- It carries a trainer's touch screen and lets it turn toward the user.
- Datum: the level seat of a steel post, 62 mm across; z up, x toward the viewer.
- Post: 28 mm across and 22 mm high, 16 mm cable bore, with a groove 25 mm across at z = 11.
- Stop pin: 4 mm, standing up 4 mm at a radius of 22 mm. The screen turns 200°.
- An M6 set screw in the groove must hold the neck on and set about 1 Nm of friction.
- Screen case: 128 mm high. The centre of its back lies at x = −19.7, z = 114, tilted back 10°. Four 3.5 mm tapping screws come from inside the case, on a 28 mm square centred 41 mm below that point. A 14 × 24 mm cable window lies 47 mm below it.
- The screen weighs about 0.6 kg; its cable is 4.5 mm thick.
- Visible. 300 a year.

Acetal turns on a steel post without a bush and takes tapping screws, so one white piece is bearing, bracket and cover. It is turned from 60 mm rod and then milled.

- **Bore:** 28.15 mm across and 23 mm deep. It clears the post's top by 1 mm, so the neck rests on the broad seat.
- **Friction screw:** it runs in a brass insert at z = 11, because repeated setting would wear a thread in plastic.
- **Stop slot:** 4.8 mm wide and 4.6 mm deep, over 200° of the 22 mm radius. More than 5 mm of plastic remains on either side.
- **Screen seat:** a flat milled at 10°, up to the top at 98 mm. It takes all four screws, in 2.7 mm holes 8.5 mm deep.
- **Front slope:** from 2 mm below the case it falls to z = 16, clear of the case.
- **Cable way:** an 8 mm slanting hole leads from the post to a 13 mm deep pocket behind the window. It passes the 4.5 mm cable and leaves 1.95 mm of plastic at the edge between screen seat and front slope. An 11 mm hole would leave only 0.45 mm there, where the drill can break out in plain sight.

CAD program (CadQuery, mm):

```python
"""Neck."""

import math
import cadquery as cq

SWIVEL_X = 279
BEAM_Z = 845
BEAM_HEIGHT = 115
SEAT_H = 8
NECK_D = 60
NECK_CUT_Z = 16
NECK_Z = BEAM_Z + BEAM_HEIGHT + SEAT_H
NECK_POST_D = 28
NECK_POST_H = 22
NECK_GROOVE_Z = 11
NECK_PIN_R = 22
SCREEN_RANGE = (-190, 10)
SCREEN_AT = (282, 1086)
SCREEN_TILT = 10
CASE_SIZE = (188, 128, 23)
NECK_H, NECK_SCREWS, NECK_SCREWS_Y, NECK_WINDOW, NECK_WINDOW_Y, NECK_WINDOW_DEPTH = 98, (28, 28), -41, (14, 24), -47, 13


def sin(angle):
    return math.sin(math.radians(angle))


def cos(angle):
    return math.cos(math.radians(angle))


def side_view(point):
    return point.x, point.z


def pin_slot(r, width, pin_d, turn):
    """The curved slot in which a pin goes from turn[0] to turn[1]."""
    short = math.degrees((width - pin_d) / 2 / r)
    start, end = turn[0] + short, turn[1] - short
    middle = (start + end) / 2
    inner, outer = r - width / 2, r + width / 2

    def at(radius, angle):
        return radius * cos(angle), radius * sin(angle)

    return (
        cq.Workplane("XY")
        .moveTo(*at(outer, start))
        .threePointArc(at(outer, middle), at(outer, end))
        .threePointArc((r * cos(end) - width / 2 * sin(end), r * sin(end) + width / 2 * cos(end)), at(inner, end))
        .threePointArc(at(inner, middle), at(inner, start))
        .threePointArc((r * cos(start) + width / 2 * sin(start), r * sin(start) - width / 2 * cos(start)), at(outer, start))
        .close()
    )


SCREEN_ON_NECK = cq.Plane(
    origin=(SCREEN_AT[0] - SWIVEL_X, 0, SCREEN_AT[1] - NECK_Z),
    xDir=(0, 1, 0),
    normal=(cos(SCREEN_TILT), 0, sin(SCREEN_TILT)),
)

NECK_PIN_D = 4
NECK_BACK = cq.Plane(
    origin=SCREEN_ON_NECK.toWorldCoords((0, 0, -CASE_SIZE[2])),
    xDir=SCREEN_ON_NECK.xDir,
    normal=SCREEN_ON_NECK.zDir,
)
NECK_CHIN = side_view(NECK_BACK.toWorldCoords((0, -CASE_SIZE[1] / 2 - 2, 0)))
NECK_MOUTH, NECK_ELBOW = cq.Vector(-4, 0, NECK_POST_H - 4), NECK_BACK.toWorldCoords((0, NECK_WINDOW_Y - 6, -8))
INSERT_D, INSERT_LENGTH, NECK_SLOT, NECK_SLOT_DEPTH = 7, 8, 4.8, 4.6

r, crown = NECK_D / 2, side_view(NECK_BACK.origin)
bore_r, bore_h, edge = (NECK_POST_D + 0.15) / 2, NECK_POST_H + 1, 0.8

# The turned piece, with its square outer corners chamfered
piece = (
    cq.Workplane("XZ")
    .polyline([
        (bore_r + edge, 0), (r - edge, 0), (r, edge),
        (r, NECK_H - edge), (r - edge, NECK_H), (0, NECK_H),
        (0, bore_h), (bore_r, bore_h), (bore_r, edge),
    ])
    .close()
    .revolve(360, (0, 0, 0), (0, 1, 0))
)
front = (
    cq.Workplane("XZ")
    .polyline([(r, NECK_CUT_Z), (r + 1, NECK_CUT_Z), (r + 1, crown[1]), crown, NECK_CHIN])
    .close()
    .extrude(NECK_D, both=True)
)
piece = piece.cut(front)

# The stop slot, the screws' holes and the cable's way
slot = pin_slot(NECK_PIN_R, NECK_SLOT, NECK_PIN_D, (-SCREEN_RANGE[1], -SCREEN_RANGE[0])).extrude(NECK_SLOT_DEPTH)
window = (
    cq.Workplane(NECK_BACK)
    .center(0, NECK_WINDOW_Y)
    .placeSketch(cq.Sketch().rect(*NECK_WINDOW).vertices().fillet(5.5))
    .extrude(-NECK_WINDOW_DEPTH)
)
screws = (
    cq.Workplane(NECK_BACK)
    .center(0, NECK_SCREWS_Y)
    .rarray(*NECK_SCREWS, 2, 2)
    .circle(2.7 / 2)
    .extrude(-8.5)
)
piece = piece.cut(slot).cut(window).cut(screws)

for d, depth in ((6.4, NECK_D / 2), (INSERT_D, INSERT_LENGTH + 2)):
    piece = piece.cut(cq.Workplane("YZ", origin=(-NECK_D / 2, 0, NECK_GROOVE_Z)).circle(d / 2).extrude(depth))

# The cable's hole is kept narrow, as it passes close behind the edge under the screen
way = NECK_ELBOW - NECK_MOUTH
cable = cq.Workplane(cq.Plane(origin=NECK_MOUTH, xDir=(0, 1, 0), normal=way)).circle(8 / 2).extrude(way.Length - 2)

result = piece.cut(cable)
```
